Please design the window in front of the left stereo camera, low in the robot's nose. The camera looks forward and up at 45 degrees for table edges. Its two lenses are 8 mm across and 20 mm apart, side by side.

Datum: the point midway between the lens faces. The opening's centre, on the shell's outer face, is about 4 mm ahead of it and 4 above. Seen from the front, the opening is 30.2 wide and 9.2 high with corners of about 4 mm. Its sides run straight forward and widen by 0.01 mm per millimetre. The shell round it is 3 mm thick and curves back in a scoop, and the window has to continue that surface. Cleaning cloths and the odd shoe will touch it. 4,000 a year.

The outer face has to follow a scoop that curves both ways, so this small window is moulded, in tinted polycarbonate. It hides the camera and stands a knock from a shoe better than glass.

The two lenses span 20 + 8 = 28 mm, and the window is 30 mm wide. It is 3 mm thick, with the inner face parallel to the outer, so it bends the two views little.

Its edges taper like the opening and leave 0.09 mm all round for adhesive. Because they widen forward, the window goes in from the front. The taper doesn't stop it, though: the gap would close only after 0.09 / 0.01 = 9 mm, and the edge is only some 4 mm deep that way. So a jig with a stop behind the opening holds the window flush with the shell until the adhesive has set. The gate is narrow and sits on the lower edge, which the bond hides.

CAD program (CadQuery, mm):

```python
"""Left stereo window.

The origin lies in front of the window, 10.2 mm ahead of the brief's datum and 4.3 above it. x points to the robot's left, y up and z forward.
"""

import math
import cadquery as cq

WALL = 3  # of all shells
HULL = [(-267, 20, 267, 20, 223, 3.3, 3.3), (-270, 95, 270, 95, 225, 3.3, 3.3), (-273, 170, 273, 170, 227, 3.3, 3.3),
        (-273, 250, 271, 250, 228, 3.3, 3.2),
        (-266, 340, 270, 340, 229.5, 3.25, 3.2), (-256, 450, 266, 450, 229.5, 3.2, 3.2), (-246, 560, 261, 560, 229.5, 3.2, 3.3)]
SLOT_Z = 229
SLOT_END = 47
SLOT_SLOPE = 1.5
SCOOP_X, SCOOP_Z, HUMP_X, HUMP_Z = (58, 138, 178), 184, 18, 211
STEREO_X, STEREO_Y, STEREO_Z, STEREO_WINDOW = 65, -248, 200, (30, 9)


def blend(rows, t):
    """The smooth curve that a table of rows steers, at t from 0 to the last row's number."""
    k = min(int(t), len(rows) - 2)
    u = t - k
    rows = [[2 * a - b for a, b in zip(rows[0], rows[1])], *rows, [2 * a - b for a, b in zip(rows[-1], rows[-2])]]
    weights = ((1 - u) ** 3, 3 * u**3 - 6 * u * u + 4, -3 * u**3 + 3 * u * u + 3 * u + 1, u**3)
    return [sum(w * v for w, v in zip(weights, column)) / 6 for column in zip(*rows[k:k + 4])]


def steps(a, b, count):
    return [a + (b - a) * k / count for k in range(count + 1)]


def root(rising, low, high):
    for _ in range(26):
        mid = (low + high) / 2
        low, high = (low, mid) if rising(mid) > 0 else (mid, high)
    return mid


def ease(a, b, v):
    u = min(max((v - a) / (b - a), 0), 1)
    return u * u * (3 - 2 * u)


def polar(r, degrees):
    return cq.Vector(r * math.cos(math.radians(degrees)), r * math.sin(math.radians(degrees)), 0)


def oval(front, rear, count=48):
    """Points round a unit square with crowned sides and corners of the given fullness, from the middle of its front."""
    ways = [polar(1, 360 * k / count - 90) for k in range(count)]
    return [w * (abs(w.x) ** n + abs(w.y) ** n) ** (-1 / n) for w in ways for n in [rear if w.y > 0 else front]]


def loop(points):
    edge = cq.Edge.makeSpline(points, periodic=True, parameters=list(range(len(points) + 1)))
    return cq.Wire.assembleEdges([edge])


def skin(grid, inset=0.0):
    """A smooth solid through rings of points, or the room that lies a wall's thickness inside it."""
    rings = []
    for k, ring in enumerate(grid[:-1]):
        flat = (ring[len(ring) // 3] - ring[0]).cross(ring[2 * len(ring) // 3] - ring[0])
        ups = [b - a for a, b in zip(grid[k - 1], grid[k + 1])] if k > 0 else [flat] * len(ring)
        rings.append([p - (ring[(i + 1) % len(ring)] - ring[i - 1]).cross(up).normalized() * inset for i, (p, up) in enumerate(zip(ring, ups))])
    rings.append([p - cq.Vector(0, 0, inset) for p in grid[-1]])
    return cq.Solid.makeLoft([loop(r) for r in rings])


def station(y, z):
    """Which section of the body passes through this point of the side view."""
    def above(t):
        y0, z0, y1, z1 = blend(HULL, t)[:4]
        return z0 + (z1 - z0) * (y - y0) / (y1 - y0) - z
    return root(above, 0, len(HULL) - 1)


def slot_floor(y):
    return SLOT_Z + (y - SLOT_END) * math.tan(math.radians(SLOT_SLOPE))


def base_grid():
    """The base: its wall rolls over into the floor of the lidar slot, which has two scoops and a hump between them."""
    def top(x, y):
        scoop = ease(HUMP_X, SCOOP_X[0], abs(x)) * ease(SCOOP_X[2], SCOOP_X[1], abs(x)) * ease(-212, -275, y - (x / 33) ** 2)
        level = slot_floor(y) - (slot_floor(-270) - HUMP_Z) * ease(-225, -275, y) * ease(SCOOP_X[1], SCOOP_X[0], abs(x))
        return level + (SCOOP_Z - level) * scoop

    def point(p, depth, drop):
        edge = top(p.x * 227, p.y * 273)
        z = edge - drop - (edge - 200) * ease(10, 130, drop)
        y0, _, _, _, half, *_ = blend(HULL, station(0, z))
        x, y = (half - depth) * p.x * (1 + 0.04 * ease(-0.4, 0.9, p.y)), (-y0 - depth) * p.y
        return cq.Vector(x, y, z + (top(x, y) - edge) * ease(12, 0, drop) + max(depth - 55, 0) ** 2 / 700)

    plan = oval(*HULL[0][5:], 144)
    profile = [(0, 130), (0, 95), (0, 66), (0, 43), (0, 26), (0, 15), (0, 8), (1, 2.5), (6, 0), (13, 0), (22, 0), (33, 0), (46, 0), (61, 0), (78, 0),
               (97, 0)]
    return [[point(p, *blend(profile, t)) for p in plan[72:] + plan[:72]] for t in steps(0, len(profile) - 1, 30)]


def stereo_seat():
    def section(t):
        w, h = (v / 2 + t for v in STEREO_WINDOW)
        return cq.Sketch().rect(2 * w, 2 * h).vertices().fillet(h - 0.5)

    return (
        cq.Workplane("XZ", origin=(STEREO_X, -222, STEREO_Z))
        .placeSketch(section(-0.19), section(0.19).moved(cq.Location(cq.Vector(0, 0, 40))))
        .loft()
    )


def make_left_stereo_window():
    grid = base_grid()
    return (
        stereo_seat()
        .cut(cq.Workplane(obj=skin(grid, WALL)))
        .intersect(cq.Workplane(obj=skin(grid)))
        .solids()
        .sort(lambda s: s.Volume())
        .last()
        .translate((-STEREO_X, -STEREO_Y, -STEREO_Z))
        .rotate((0, 0, 0), (1, 0, 0), -90)
    )


result = make_left_stereo_window()
```
